At a drone's tail, one part must hold two receiver-aerial tubes, a video antenna and a capacitor. The maker cannot print flexible plastic and wants simple tooling.

Datum: axis of a 3.5 mm round post, at the underside of the deck above it; x toward the tail, z up.

- The part grips the post. The lowest 15.5 mm of its 25 mm length are taken.
- Tubes, 3 mm across: axes through (11.6, ±8, 0), rising 43 degrees, each turned 45 degrees outward from the tail direction.
- Aerial wires of 0.8 mm enter the tubes from below.
- Video antenna: spigot 3.5 x 9 mm, shoulder at (18, 0, -1.5), rising 45 degrees straight back. Its 1.1 mm lead comes out of the spigot's end and runs on below the part.
- Capacitor: 6.3 x 11 mm, lying along x from -7.5 at y = 6.7, touching the deck.
- Antennas get knocked and must spring back.
- 5,000 a year.

Antennas that must give way and return call for TPU, and without printing it has to be injection moulded. The difficulty is three slanted sockets, which would normally need three slides.

Here each socket is split along its length into half loops, open by turns from below and from above. The two mould halves form them by shutting on each other, and the loops hold the tube from both sides. Seen from above, a tube's first three loops are 2.1 mm long; the last runs on to the mouth of the 12 mm seat. All bores are 0.3 mm under size, so tubes, spigot and post are held by grip alone.

A drafted arm runs back from a 6.2 mm sleeve to the video antenna, and another branches off it to each tube. The part is 9.5 mm high, which the free length of post allows. A slot in the underside leads each aerial into its tube. The video antenna's socket is 2 mm deeper than the spigot, and open from below at its foot, where the lead comes out.

The capacitor snaps through a 5.5 mm mouth into a 6 mm trough, which the deck then closes.

The part in FreeCAD (millimetres):

```python
"""Antenna mount. Its top bears on the main plate (the deck), and its sleeve grips the rear standoff (the post).
Here the post's axis stands at x = 33, y = 0, the part's underside lies on z = 0 and the deck's underside at z = 9.5."""

import math
import FreeCAD as App
import Part
from FreeCAD import Vector

PAD_T = 2
BOTTOM_T = 2
POST_H = 25
Z_POST = PAD_T + BOTTOM_T
Z_MAIN = Z_POST + POST_H
LEAD_IN = 0.3
GRIP = 0.3  # rubber and soft plastic are this much tight on what they hold
REAR_POST_X = 33
POST_D = 3.5
DRAFT = 1
TUBE_X, TUBE_Y, TUBE_RISE, TUBE_SPREAD = 44.6, 8, 43, 45
TUBE_D = 3
TUBE_SUNK = 11
SLEEVE_D, MOUNT_H, MOUNT_R = 6.2, 9.5, 0.8
TUBE_SEAT, ARM_W, ARM_L, ARM_BACK = 12, 6.6, 13.5, 2.5  # an arm holds each tube
TUBE_LOOP, STALK_LOOP, WINDOW_EASE, SHUT_OFF = 2.1, 2.4, 0.4, 3
AERIAL_D = 0.8
AERIAL_WAY = (3, 1.6)
AERIAL_WAY_X = 38.1
SADDLE_X, SADDLE_L, SADDLE_WALL, SADDLE_MOUTH = 31.5, 7, 1.3, 5.5  # the capacitor snaps into it, and the plate shuts it
Z_MOUNT = Z_MAIN - MOUNT_H
STALK_X, STALK_Z, STALK_RISE, STALK_SEAT = 51, 27.5, 45, 11
SPIGOT_D = 3.5
CAPACITOR_D = 6.3
CAPACITOR_L = 11
CAPACITOR_X = 25.5
CAPACITOR_Y = 6.7
CAPACITOR_Z = Z_MAIN - CAPACITOR_D / 2


def both_sides(points):
    return [(x, s * y) for x, y in points for s in (-1, 1)]


def polar(radius, angle):
    return (radius * math.cos(math.radians(angle)), radius * math.sin(math.radians(angle)))


def lean(height, angle=DRAFT):
    """What the draft takes off a wall of this height."""
    return abs(height) * math.tan(math.radians(angle))


def plane(origin, x_dir, z_dir):
    return App.Placement(origin, App.Rotation(x_dir, z_dir.cross(x_dir), z_dir, "ZXY"))


def offset(placement, distance):
    """The plane moved along its normal."""
    return placement * App.Placement(Vector(0, 0, distance), App.Rotation())


def prism(points, way):
    return Part.Face(Part.makePolygon(points + points[:1])).extrude(way)


def drafted(centres, radius, height):
    """A drafted block with its corners rounded about these centres, anticlockwise from the lower right."""
    turn = 360 / len(centres)
    sections = []
    for z, r in ((0, radius), (height, radius - lean(height))):
        arcs = [
            Part.makeCircle(r, Vector(x, y, z), Vector(0, 0, 1), i * turn - 90, (i + 1) * turn - 90)
            for i, (x, y) in enumerate(centres)
        ]
        edges = []
        for arc, after in zip(arcs, arcs[1:] + arcs[:1]):
            edges += [arc, Part.makeLine(arc.valueAt(arc.LastParameter), after.valueAt(after.FirstParameter))]
        sections.append(Part.Wire(edges))
    return Part.makeLoft(sections, True, True)


def rounded_block(length, width, height):
    """It runs from x = 0, centred on y = 0."""
    x1, x2, y = MOUNT_R, length - MOUNT_R, width / 2 - MOUNT_R
    return drafted([(x2, -y), (x2, y), (x1, y), (x1, -y)], MOUNT_R, height)


def tube_plane(side, z=Z_MAIN):
    """At the floor of a tube's socket, looking along the tube; z is the height of the mount's top."""
    flat, rise = polar(1, TUBE_RISE)
    way = Vector(*polar(flat, side * TUBE_SPREAD), rise)
    return plane(Vector(TUBE_X, side * TUBE_Y, z) - way * TUBE_SUNK, Vector(-way.y, way.x, 0), way)


def stalk_plane(z=Z_MAIN):
    """At the mouth of the video antenna's socket, looking along the stalk; z is the height of the mount's top."""
    flat, rise = polar(1, STALK_RISE)
    return plane(Vector(STALK_X, 0, STALK_Z - Z_MAIN + z), Vector(0, 1, 0), Vector(flat, 0, rise))


def socket_windows(side):
    """The three sockets, as the windows that open from below (-1) or from above (1). They take turns along each socket,
    so that half loops hold the tube from both sides and a mould with no slides forms them."""
    sockets = [(tube_plane(s, MOUNT_H), TUBE_D - GRIP, TUBE_LOOP) for s in (-1, 1)] + [(offset(stalk_plane(MOUNT_H), -STALK_SEAT), SPIGOT_D - GRIP, STALK_LOOP)]
    windows = []
    for floor, bore, loop in sockets:
        start = floor.multVec(Vector(0, bore / 2, 0))
        way = floor.Rotation.multVec(Vector(0, 0, 1))
        plan = App.Placement(Vector(start.x, start.y, 0), App.Rotation(Vector(1, 0, 0), Vector(way.x, way.y, 0)))

        # the bore, open to one side
        r, back, reach = bore / 2, -2 * TUBE_SEAT, side * 2 * MOUNT_H
        arc = Part.Arc(Vector(-r, 0, back), Vector(0, -side * r, back), Vector(r, 0, back)).toShape()
        opening = Part.makePolygon([
            Vector(x, y, back)
            for x, y in ((r, 0), (bore, 0), (bore, reach), (-bore, reach), (-bore, 0), (-r, 0))
        ])
        channel = Part.Face(Part.Wire([arc] + opening.Edges)).extrude(Vector(0, 0, 4 * TUBE_SEAT))
        channel = channel.transformed(floor.toMatrix())

        # the drafted walls along the socket
        low = (bore + WINDOW_EASE) / 2
        high = low + side * lean(MOUNT_H)
        walls = prism(
            [Vector(back, y, z) for y, z in ((-low, 0), (low, 0), (high, MOUNT_H), (-high, MOUNT_H))],
            Vector(4 * TUBE_SEAT, 0, 0),
        )

        for first, loops in ((1, 1), (3, 3)) if side > 0 else ((0, 1), (2, 1)):
            middle = (first + loops / 2) * loop
            low = (loops * loop - side * lean(MOUNT_H, SHUT_OFF)) / 2
            high = (loops * loop + side * lean(MOUNT_H, SHUT_OFF)) / 2
            span = prism(
                [Vector(middle + x, -bore, z) for x, z in ((-low, 0), (low, 0), (high, MOUNT_H), (-high, MOUNT_H))],
                Vector(0, 2 * bore, 0),
            )
            window = walls.common(span).transformed(plan.toMatrix())
            windows += channel.common(window).Solids
    return windows


def aerial_ways():
    """A slot from below into the floor of each tube's seat."""
    floor = tube_plane(1, MOUNT_H).Base
    length, width = AERIAL_WAY
    reach = (length - width) / 2
    return [
        drafted([(x + reach, y), (x - reach, y)], width / 2, floor.z + AERIAL_D / 2)
        for x, y in both_sides([(AERIAL_WAY_X, floor.y)])
    ]


def mount_arm(mouth, start, turn, length):
    """A drafted block that runs out from start and ends square to a socket, at its mouth."""
    place = App.Placement(start, App.Rotation(Vector(0, 0, 1), turn))
    arm = rounded_block(length, ARM_W, MOUNT_H).transformed(place.toMatrix())
    beyond = Part.makeBox(100, 100, 50, Vector(-50, -50, 0)).transformed(mouth.toMatrix())
    return arm.cut(beyond)


floor, mouth = tube_plane(1, MOUNT_H).Base, offset(tube_plane(1, MOUNT_H), TUBE_SEAT)
trough = (CAPACITOR_D - GRIP) / 2

tube_arm = mount_arm(mouth, Vector(floor.x, floor.y, 0) - Vector(*polar(ARM_BACK, TUBE_SPREAD), 0), TUBE_SPREAD, ARM_L)
stalk_arm = mount_arm(stalk_plane(MOUNT_H), Vector(REAR_POST_X, 0, 0), 0, STALK_X + ARM_BACK - REAR_POST_X)
sleeve = Part.makeCone(SLEEVE_D / 2, SLEEVE_D / 2 - lean(MOUNT_H), MOUNT_H, Vector(REAR_POST_X, 0, 0))
saddle_w = CAPACITOR_Y + trough + SADDLE_WALL
saddle = rounded_block(SADDLE_L, saddle_w, MOUNT_H - SADDLE_WALL)
saddle = saddle.translated(Vector(SADDLE_X - SADDLE_L / 2, saddle_w / 2, 0))
mount = tube_arm.multiFuse([tube_arm.mirror(Vector(0, 0, 0), Vector(0, 1, 0)), stalk_arm, sleeve, saddle]).removeSplitter()

# the capacitor's trough and its mouth
centre = Vector(CAPACITOR_X, CAPACITOR_Y, CAPACITOR_Z - Z_MOUNT)
high = SADDLE_MOUTH / 2
low = high - lean(CAPACITOR_D)
capacitor = Part.makeCylinder(trough, CAPACITOR_L + LEAD_IN, centre, Vector(1, 0, 0))
snap = prism(
    [centre + Vector(0, y, z) for y, z in ((-low, 0), (low, 0), (high, CAPACITOR_D), (-high, CAPACITOR_D))],
    Vector(CAPACITOR_L + LEAD_IN, 0, 0),
)
mount = mount.cut(capacitor.fuse(snap))

# the post's hole, countersunk at 90 degrees
hole_r, sink_r = (POST_D - GRIP) / 2, POST_D / 2 + LEAD_IN
sink_h = sink_r - hole_r
hole = Part.makeCylinder(hole_r, MOUNT_H, Vector(REAR_POST_X, 0, 0))
sink = Part.makeCone(hole_r, sink_r, sink_h, Vector(REAR_POST_X, 0, MOUNT_H - sink_h))
mount = mount.cut(hole.fuse(sink)).removeSplitter()

mount = mount.cut([*socket_windows(-1), *socket_windows(1), *aerial_ways()]).removeSplitter()

result = mount
Part.show(result)
```
